Design the cover that keeps drips and fingers off the main circuit board of a prosthetic leg, inside a shin frame that is open at the back. The board lies over a carrier plate of 30 x 84 mm, with its upper face 6.7 mm above the plate's, and needs 5 mm free above it. From the board's centre, four posts of the carrier stand at 11.5 mm to each side, 38.5 mm up and 24 mm down; 2.2 mm tapping screws, 13 mm long, go through cover and board into them. Plugs leave to the right at 18 mm up and 31 mm down, and to the left at 26 mm up and 8 mm down, each through at least 8 mm of width; the lower end needs 18 mm. A lithium cell feeds the board. 1,500 covers are needed yearly.

A five-sided hood does this in one moulding, save at the plug openings, where a finger still touches the board's edge: 33.6 x 88 mm, 13.2 mm high, with 1.2 mm walls. PC-ABS of V0 grade suits a cover over a board fed by a lithium cell.

The rim reaches down to the level of the carrier plate's top and clears its edge by 0.6 mm at the sides. Inside, 5.3 mm remain above the board. Four hollow posts, 4.4 mm wide at the tip, come down from the roof onto the board, so each screw clamps cover and board together and the roof is not bent.

The plug openings are notches open to the rim, so the cover lifts off with the plugs in place. Four are 9 mm wide and the one at the lower end is 20 mm. All are 11.5 mm high. That alone would let a fingertip in, but the board crosses each opening about 2 mm behind the cover's outer face and leaves 4.8 mm above it and 5.5 mm below, so a finger gets no further than the board's edge. It does touch that edge: a round fingertip of 12 mm dips 2.4 mm into the side openings and 4.3 mm into the lower one. Here the cover misses its need to keep fingers off the board. The carrier must get a lip in each opening, flush with the cover's outer face and as high as the board's underside, with a 3 mm gap at the lower end for the lead of the vibrator under the board. That leaves openings 6 mm high, into which the same fingertip dips about 1 mm at most, short of the board, and the cover still lifts off. Walls taper 1° and notches 3°, so the core can form posts and openings without slides.

CAD program (build123d, mm):

```python
"""Board cover. Sheds drips off the main board and keeps fingers from it."""

import math
from build123d import *

MAIN_BOARD, MAIN_HOLES = (30, 84, 1.2), [(x, y) for x in (-11.5, 11.5) for y in (-24, 38.5)]
CARRIER_T = 1.5
CARRIER_H = 7
MAIN_SOCKETS = {"J1": (1, 18), "J2": (1, -31), "J3": (-1, -8), "J5": (-1, 26)}  # edge and height of those that face sideways
HOOD_WALL, BOARD_COVER = 1.2, (33.6, 88, 13.2)
ON = (Align.CENTER, Align.CENTER, Align.MIN)


def outline(corners, plane=Plane.XY):
    """A sketch through corners (x, y) or (x, y, radius)."""
    with BuildSketch(plane, mode=Mode.PRIVATE) as sketch:
        Polygon(*[corner[:2] for corner in corners], align=None)
        for x, y, radius in (corner for corner in corners if len(corner) == 3):
            fillet(sketch.vertices().sort_by_distance((x, y, 0))[0], radius)
    return sketch.sketch


def hood(size, corner, inset=0.0):
    """A drafted hood of that length, width and height, or with inset the room in it."""
    with BuildPart() as shape:
        with BuildSketch():
            RectangleRounded(size[0] - 2 * inset, size[1] - 2 * inset, corner - inset)
        extrude(amount=size[2] - inset, taper=1)
        fillet(shape.edges().group_by(Axis.Z)[-1], 1.6 - inset)
    return shape.part


def notch(width, height):
    """A drafted notch for the rim of a hood, through a wall that faces x."""
    with BuildPart() as gap:
        foot = width / 2 + height * math.tan(math.radians(3))
        extrude(outline([(-foot, 0), (foot, 0), (width / 2, height, 1), (-width / 2, height, 1)], Plane.YZ), 2, both=True)
    return gap.part


def cover_windows():
    """The notches for the plugs: four in the sides, and one across the lower end."""
    height = BOARD_COVER[2] - 1.7
    return [*(Pos(side * BOARD_COVER[0] / 2, y) * notch(9, height) for side, y in MAIN_SOCKETS.values()), Pos(0, -BOARD_COVER[1] / 2) * Rot(0, 0, 90) * notch(20, height)]


outside, room, windows = hood(BOARD_COVER, 3), hood(BOARD_COVER, 3, HOOD_WALL), cover_windows()
board = CARRIER_H + MAIN_BOARD[2] - CARRIER_T
with BuildPart() as cover:
    add(outside)
    add([room, *windows], mode=Mode.SUBTRACT)
    with Locations(*[(x, y, board) for x, y in MAIN_HOLES]):
        Cone(2.2, 2.3, BOARD_COVER[2] - HOOD_WALL - board, align=ON)
        Cone(1.2, 1.28, BOARD_COVER[2] - board, align=ON, mode=Mode.SUBTRACT)

result = cover.part
```
